A roller chain runs in the open along the inside of an arm, under water, and needs a cover against stones and fingers. You have the lower half; the upper half meets yours on a line 9 mm above the chain's centreline.

Origin: the driving shaft, x toward the driven shaft at 362 mm; depth is measured from the arm's face. Links reach 39 mm from the centreline, and from 15 to 39 mm deep. The gear motor's 64 mm neck comes in round the origin, to 44 mm from the arm, and slides from x = 1 to x = -10 for tensioning. Round spacers, 20 mm across, cross at (111, 9) and (280, 9). Lugs on them end 45 mm below the centreline with M4 threads facing down, 45 mm from the arm. The arm's lower edge runs straight from 47 mm below the centreline at x = 18 to 37 mm at x = 400. A flange on its upper edge, 20 mm deep, passes close to the driving end of the seam.

It must come off without disturbing the chain. 20 a year.

It carries no load, so 1 mm stainless steel 316 is enough, stiffened by its own flanges. It is laser cut, and three flanges fold up to make an open tray that closes against the arm.

The web lies 50 to 51 mm from the arm, about 11 mm clear of the pins. The flanges end 2.7 mm short of the arm, too narrow a gap for stones or fingers. But the arm's lower edge runs in behind the lower flange, and toward the driven end a plain flange would leave a gap of almost 9 mm, which is too wide. So the lower flange has a 10 mm lip, folded inward along its free edge; it keeps the gap at 2.7 mm and lies 11 mm clear of the links, which begin 15 mm deep. The lip is folded first and the lower flange last, so that the lip isn't in the punch's way at the ends. The lower flange's inner face is 45 mm below the centreline, which clears the links by 6 mm and rests on the lugs. Two 4.5 mm holes there take the screws. Their edges are under 2 mm from the bend, which would pull them out of round, so they are drilled after folding.

The seam edge has the larger part of a 66 mm slot for the sliding neck, and two half holes of 21.5 mm for the spacers. So the tray drops straight down with the chain in place. But the slot leaves up to 12 mm open beside the neck, with the chain about 11 mm behind it, which by itself keeps out neither fingers nor stones. So the gear motor's designer is asked for an acetal ring on the neck, 65 mm inside, 96 mm outside and 3 mm thick, against the web's outer face, and a 60 x 5 mm O-ring stretched over the neck behind it, to hold it there. Both go on before the sprocket, and the machine must not run without them. The acetal ring covers the slot wherever the neck stands, and is too stiff for a finger to push in. Each flange stops 1 mm short of corners and seam, so neighbouring bends don't meet, and about 4 mm stays open at the lower corners. Stopping 5 mm short would leave slots 10 mm wide, and a finger could reach the chain through them. The upper half's designer is asked to end its flanges 1 mm from corners and seam too, so that the seam's ends are also open by only about 4 mm. At the driving end, the last 4 mm below the seam end almost 25 mm from the arm, which clears the arm's own flange by 4 mm.

The part in build123d (millimetres):

```python
"""Lower guard. z = 0 is the web's outer face, 51 mm from the arm, and z points toward the arm."""

import math
from build123d import *

def polar(length, angle, start=(0, 0)):
    return start[0] + length * math.cos(math.radians(angle)), start[1] + length * math.sin(math.radians(angle))


def angle_of(a, b):
    return math.degrees(math.atan2(b[1] - a[1], b[0] - a[0]))


THICK = 8
NECK_D = 64
MOTOR_TAKE_UP = (-10, 1)  # the gear motor slides along the chain: 20 mm of its 914, or 2.2%, are for wear
ARM_CHAIN_ANGLE = -51
NECK_ROOM = NECK_D + 2
SPACER_D = 20
GUARD_T = 1
GUARD_HALF = 43
GUARD_SPLIT = 9
GUARD_ENDS = (-55, 405)
GUARD_FLANGES = (49.5, 27.5)
GUARD_RELIEF = 1  # from corners and seam: keeps the bends apart, and fingers out
GUARD_LIP = 10  # over the lower flange's outer face; reaches behind the arm's lower edge
GUARD_CUTBACK = 4  # below the seam's driving end, where the arm's own flange passes
GUARD_IN = GUARD_HALF + 2 * GUARD_T
GUARD_SPOTS = [(along, GUARD_SPLIT) for along in (111, 280)]
CLEAR = {3: 3.4, 4: 4.5, 5: 5.5, 6: 6.6, 8: 9, 10: 11}  # ISO 273 clearance holes


def around(*circles):
    """The face inside a band laid anticlockwise round circles (x, y, r); a negative r is a hollow, no r a sharp corner."""
    circles = [(*c, 0)[:3] for c in circles]
    ways = [math.atan2(b[1] - a[1], b[0] - a[0]) + math.asin(max(-1, min(1, (a[2] - b[2]) / math.dist(a[:2], b[:2])))) for a, b in zip(circles, circles[1:] + circles[:1])]

    def on(c, way):
        return Vector(c[0] + c[2] * math.sin(way), c[1] - c[2] * math.cos(way))

    edges = []
    for k, c in enumerate(circles):
        come, go = ways[k - 1], ways[k]
        if c[2]:
            turn = (go - come) % math.tau if c[2] > 0 else -((come - go) % math.tau)
            edges.append(Edge.make_three_point_arc(on(c, come), on(c, come + turn / 2), on(c, go)))
        end = on(circles[(k + 1) % len(circles)], go)
        if (end - on(c, go)).length > 1e-4:
            edges.append(Edge.make_line(on(c, go), end))
    return Face(Wire(edges))


def rounded(*corners):
    """An anticlockwise polygon; a third number rounds that corner."""
    circles = []
    for before, corner, after in zip(corners[-1:] + corners[:-1], corners, corners[1:] + corners[:1]):
        here, r = Vector(*corner[:2]), (*corner, 0)[2]
        a, b = (Vector(*before[:2]) - here).normalized(), (Vector(*after[:2]) - here).normalized()
        centre = here + (a + b) * (r / abs(a.cross(b).Z)) if r else here
        circles.append((centre.X, centre.Y, math.copysign(r, b.cross(a).Z)))
    return around(*circles)


def disc(d, x=0, y=0):
    return Face(Wire.make_circle(d / 2, Plane((x, y, 0))))


def oblong(w, h, x=0, y=0, r=0):
    return rounded(*[(x + i * w / 2, y + j * h / 2, r) for i, j in ((-1, -1), (1, -1), (1, 1), (-1, 1))])


def pierced(face, *holes):
    return face.cut(*holes).faces()[0]


def at(point, way=(0, 0, 1), x=None):
    """A place whose z points along way."""
    return Plane(point, x_dir=x or ((0, 1, 0) if abs(way[0]) > 0.99 else Vector(1, 0, 0) - Vector(way).normalized() * Vector(way).normalized().X), z_dir=way).location


def rod(d, length, point, way=(0, 0, 1)):
    return Solid.make_cylinder(d / 2, length, Plane(at(point, way)))


def k_factor(radius, t):
    return 0.38 if radius <= t else 0.43 if radius <= 3 * t else 0.5


def allowance(angle, radius, t):
    return math.radians(abs(angle)) * (radius + k_factor(radius, t) * t)


def folded(flat, t, bends, base):
    """Sheet folded from its flat. A bend is (from, to, angle, inner radius), with its flange on the left."""
    frames = [at((*p, 0), x=(q[0] - p[0], q[1] - p[1], 0)) for p, q, *_ in bends]
    zones = [oblong(math.dist(p, q) + 0.02, allowance(angle, r, t), math.dist(p, q) / 2).moved(frame) for (p, q, angle, r), frame in zip(bends, frames)]
    panels, solids = flat.cut(*zones).faces(), []

    def unroll(panel, place, left):
        solids.append(Solid.extrude(panel, (0, 0, t)).moved(place))
        for k in [k for k in left if zones[k].distance_to(panel) < 1e-4]:
            p, q, angle, r = bends[k]
            half, length = allowance(angle, r, t) / 2, math.dist(p, q)
            hinge = Vector(0, -half, r + t if angle > 0 else -r)
            edge = Face(Wire.make_polygon([(0, -half, 0), (length, -half, 0), (length, -half, t), (0, -half, t)]))
            solids.append(Solid.revolve(edge, abs(angle), Axis(hinge, (angle, 0, 0))).moved(place * frames[k]))
            swing = Location(hinge) * Location((0, 0, 0), (angle, 0, 0)) * Location(-hinge - Vector(0, 2 * half, 0))
            flange = next(f for f in panels if f is not panel and zones[k].distance_to(f) < 1e-4)
            unroll(flange, place * frames[k] * swing * frames[k].inverse(), [n for n in left if n != k])

    unroll(min(panels, key=lambda f: f.distance_to((*base, 0))), Location(), range(len(bends)))
    return solids


def motor_slot(width, spot=(0, 0), angle=ARM_CHAIN_ANGLE):
    """Room for a round that slides with the screw's gear motor."""
    return around(*[(*polar(along, angle, spot), width / 2) for along in MOTOR_TAKE_UP])


def guard_flat(s):
    """The lower (s = -1) or upper half of the guard that closes the right arm to a box round its chain."""
    (start, end), (deep, low), seam, zone = GUARD_ENDS, GUARD_FLANGES, GUARD_SPLIT + s * 0.25, allowance(90, GUARD_T, GUARD_T)
    shoulder = (start + (GUARD_HALF - seam) / math.tan(math.radians(-ARM_CHAIN_ANGLE)), GUARD_HALF)
    corners = [(end, seam), (end, GUARD_HALF), shoulder, (start, seam)] if s > 0 else [(start, seam), (start, -GUARD_HALF), (end, -GUARD_HALF), (end, seam)]
    lipped = deep + GUARD_LIP + zone - 4 * GUARD_T  # the lower flange and its lip in the flat
    tabs, bends = [], []
    for p, q, height in zip(corners, corners[1:], (deep, deep, low) if s > 0 else (deep, lipped, deep)):
        angle, length = angle_of(q, p), math.dist(p, q) - 2 * GUARD_RELIEF
        foot = polar(GUARD_RELIEF, angle, q)
        cut = GUARD_CUTBACK if s < 0 and p == corners[0] else 0
        step = [(length, low, 1), (length - cut, low, 1)] if cut else []
        tabs.append(rounded((0, -0.5), (length, -0.5), *step, (length - cut, height, 3), (0, height, 3)).moved(Location((*foot, 0), (0, 0, angle))))
        line = polar(zone / 2 + 1, angle + 90, foot)
        bends.append((line, polar(length, angle, line), 90, GUARD_T))
    if s < 0:  # the lip's outer face lies as deep as the other flanges' edges
        bends.append((*[(x, y + 3 * GUARD_T - deep) for x, y in bends[1][:2]], 90, GUARD_T))
    holes = [motor_slot(NECK_ROOM, angle=0), *[disc(SPACER_D + 1.5, *spot) for spot in GUARD_SPOTS]]
    return pierced(rounded(*corners).fuse(*tabs).clean().faces()[0], *holes), GUARD_T, bends, (end / 2, seam + s * GUARD_HALF / 2)


GUARD_LUG_Z = 2 * GUARD_T  # clear of the guards' bends
GUARD_SCREW_Z = GUARD_LUG_Z + THICK / 2
s = -1

with BuildPart() as guard:
    add(folded(*guard_flat(s)))
    add([rod(CLEAR[4], 3 * GUARD_T, (x, s * (GUARD_IN - GUARD_T), GUARD_SCREW_Z), (0, s, 0)) for x, _ in GUARD_SPOTS], mode=Mode.SUBTRACT)

result = guard.part
```
